A glowing ceramic burner needs an open metal screen over it, to radiate heat and to act as the earth side of the ignition spark.

Datum: centre of the burner face.

- It lies on a frame with two openings, each 106 x 248 mm, either side of a 24 mm centre strip.
- Three screws with 4 mm shoulders stand on the strip, at the centre and 98 mm to each side along it. They are the only fixings, with 0.98 mm under their heads.
- Other screw heads start 127.5 mm to the sides and 133.5 mm to the ends. The electrode's flange starts 133 mm from centre at one end.
- It reaches 800 °C, while the screws' base stays near 250 °C. It must not buckle or touch its neighbours.
- More than half of the openings' area should stay open.
- 4,000 a year, two per grill.

Heat drives this part: 130 mm of stainless grows about 1.9 mm by 800 °C. The sheet is therefore held only along its middle. A round 4.3 mm hole fixes the centre, and slots at the other two screws allow 2.4 mm of travel each way. At 248 × 260 mm its edges stay 3 mm or more from every neighbour when cold.

The pattern is 6 × 10.5 mm diamonds in staggered rows, 8 mm apart across and 7 mm between rows. Open area is 31.5 / 56 = 56% of the pattern, and about 54% of the openings. The thinnest web is 1.7 mm, nearly twice the sheet's thickness, so it punches cleanly. There are 910 holes, and a turret punch makes a row of diamonds with each stroke.

The material is 0.91 mm stainless 304. It scales in cycles above about 870 °C, so the margin is small and the screen is a wear part.

Head room of 0.98 mm would leave it only 0.07 mm of play. Such sheet can come up to 0.1 mm over its nominal thickness, and punching adds a burr, so a thick screen would be pinched under the heads and could buckle. The designer of the three screws is therefore asked for shoulders 3 mm long instead of 2.5 mm, which makes the head room 3 - 1.52 = 1.48 mm and the play 0.57 mm. With screen and frame each 0.1 mm over, 0.37 mm is left. Heat thickens the two by 2.63 × 1.9 / 130 = 0.04 mm, which leaves 0.33 mm for scale and unevenness. The screen's burrs are dressed flat after punching, so that they don't catch as it slides.

The longer shoulders have a price. Through the screen, the three heads also hold the frame's centre strip down on the fibre seal between the burner's two ceramic tiles. The seal can now lift strip and screen by the play, 0.57 mm, and is then squeezed less. The burner's designer is therefore asked to test that seam for gas leaks, cold and after heating, before the screws are changed.

The model, in FreeCAD:

```python
"""Screen. Its underside is at z = 0, on the frame, 1.52 mm above the burner face."""

import FreeCAD as App
import Part
from FreeCAD import Vector

SIDES = (-1, 1)
THIN = 0.91
BURNER_SIZE = (272, 284)
FRAME_W = 18
STRIP_W = 24
SCREEN_T = THIN  # burrs dressed flat, so that it slides under the screw heads
SCREEN_SIZE, MESH_PITCH, MESH_HOLE, MESH_COUNT = (248, 260), (8, 7), (6, 10.5), (13, 35)
SCREW_PITCH = 98
SLOT_D = 4.3
GROWTH = 2.4
POSTS = [(0, k * SCREW_PITCH) for k in (-1, 0, 1)]
WINDOW = ((BURNER_SIZE[0] - STRIP_W) / 2 - FRAME_W, BURNER_SIZE[1] - 2 * FRAME_W)
WINDOW_X = (STRIP_W + WINDOW[0]) / 2


def mesh_hole():
    x, y = MESH_HOLE[0] / 2, MESH_HOLE[1] / 2
    return [Vector(x, 0, 0), Vector(0, y, 0), Vector(-x, 0, 0), Vector(0, -y, 0)]


def mesh_corner(side):
    return side * WINDOW_X - (MESH_COUNT[0] - 0.5) * MESH_PITCH[0] / 2, -(MESH_COUNT[1] - 1) * MESH_PITCH[1] / 2


def slot():
    r = SLOT_D / 2
    a, b = Vector(r, GROWTH, 0), Vector(-r, GROWTH, 0)
    c, d = Vector(-r, -GROWTH, 0), Vector(r, -GROWTH, 0)
    return Part.Wire([
        Part.Arc(a, Vector(0, GROWTH + r, 0), b).toShape(),
        Part.LineSegment(b, c).toShape(),
        Part.Arc(c, Vector(0, -GROWTH - r, 0), d).toShape(),
        Part.LineSegment(d, a).toShape(),
    ])


places = [(x + (i + j % 2 / 2) * MESH_PITCH[0], y + j * MESH_PITCH[1]) for x, y in map(mesh_corner, SIDES) for i in range(MESH_COUNT[0]) for j in range(MESH_COUNT[1])]
hole = Part.makePolygon(mesh_hole(), True)

x, y = SCREEN_SIZE[0] / 2, SCREEN_SIZE[1] / 2
outline = Part.makePolygon([Vector(-x, -y, 0), Vector(x, -y, 0), Vector(x, y, 0), Vector(-x, y, 0)], True)

wires = [outline, Part.Wire(Part.makeCircle(SLOT_D / 2))]  # held along its middle only, and free at its edges
wires += [slot().translated(Vector(px, py, 0)) for px, py in POSTS[::2]]
wires += [hole.translated(Vector(px, py, 0)) for px, py in places]

result = Part.makeFace(wires, "Part::FaceMakerBullseye").extrude(Vector(0, 0, SCREEN_T))
Part.show(result)
```
